A robot's arms hang still and hold on to a touch computer. Each has a hidden member from shoulder to elbow, 80 a year in all. At the shoulder it bears on the end of a 26 mm shaft with two M5 threads, 7 mm above and below the shaft's axis. The elbow is 274 mm straight below; there the forearm's flat member lies against its inner face, with two M4 threads 6 mm above and below the elbow's axis. A hollow cover, 44 mm inside at the elbow, goes round it, and two ribs across the cover have slots of 24.5 x 8.5 mm for it. When a visitor leans on the computer, one arm may get about 50 N backwards at the elbow and 3 N m of bending with it.

Nothing here moves and both joints are flat faces, so a straight bar does it: 8 mm 6061-T6 plate, cut by laser, with the four bolt holes drilled.

The bar is 24 mm wide with round ends and 304 mm long, which leaves metal past the outer bolts and still fits the cover at the elbow and, with 0.25 mm a side, the slots in its ribs. It stands with its width fore and aft, the way the push comes. The worst place is the lower shoulder bolt: 50 N x 0.267 m + 3 N m = 16 N m. Across the 5.5 mm hole the section modulus is about 760 mm³, so the stress is 21 MPa, less than a tenth of the yield strength.

Two bolts at each joint, 14 mm and 12 mm apart, hold the arm's angle without a key or a dowel, but by their grip only: the clearance holes leave about 2 degrees either way, which is 10 mm at the elbow. So the hand is set on the computer before they are tightened. The full push asks (50 N x 0.274 m + 3 N m) / 14 mm = 1.2 kN of grip at each shoulder bolt, and a tight M5 gives about 5.5 kN x 0.2 = 1.1 kN. The joint may thus slip a little; the bolts' shanks then stop it, and the arm is set again. The same bar fits left and right.

The part in CadQuery (millimetres):

```python
"""Upper arm core."""

import cadquery as cq

BOTH = (1, -1)
CLEAR = {4: 4.5, 5: 5.5}  # ISO 273 clearance holes
SHOULDER_Z = 1210
ELBOW_Z = 936
CORE_T = 8
CORE_W = 24
SHOULDER_BOLT_OFF = 7
ELBOW_BOLT_OFF = 6

length = SHOULDER_Z - ELBOW_Z
core = (
    cq.Workplane("YZ")
    .center(0, -length / 2)
    .slot2D(length + 6 + CORE_W, CORE_W, 90)
    .center(0, length / 2)
    .pushPoints([(0, side * SHOULDER_BOLT_OFF) for side in BOTH])
    .circle(CLEAR[5] / 2)
    .pushPoints([(0, side * ELBOW_BOLT_OFF - length) for side in BOTH])
    .circle(CLEAR[4] / 2)
    .extrude(CORE_T / 2, both=True)
)

result = core
```
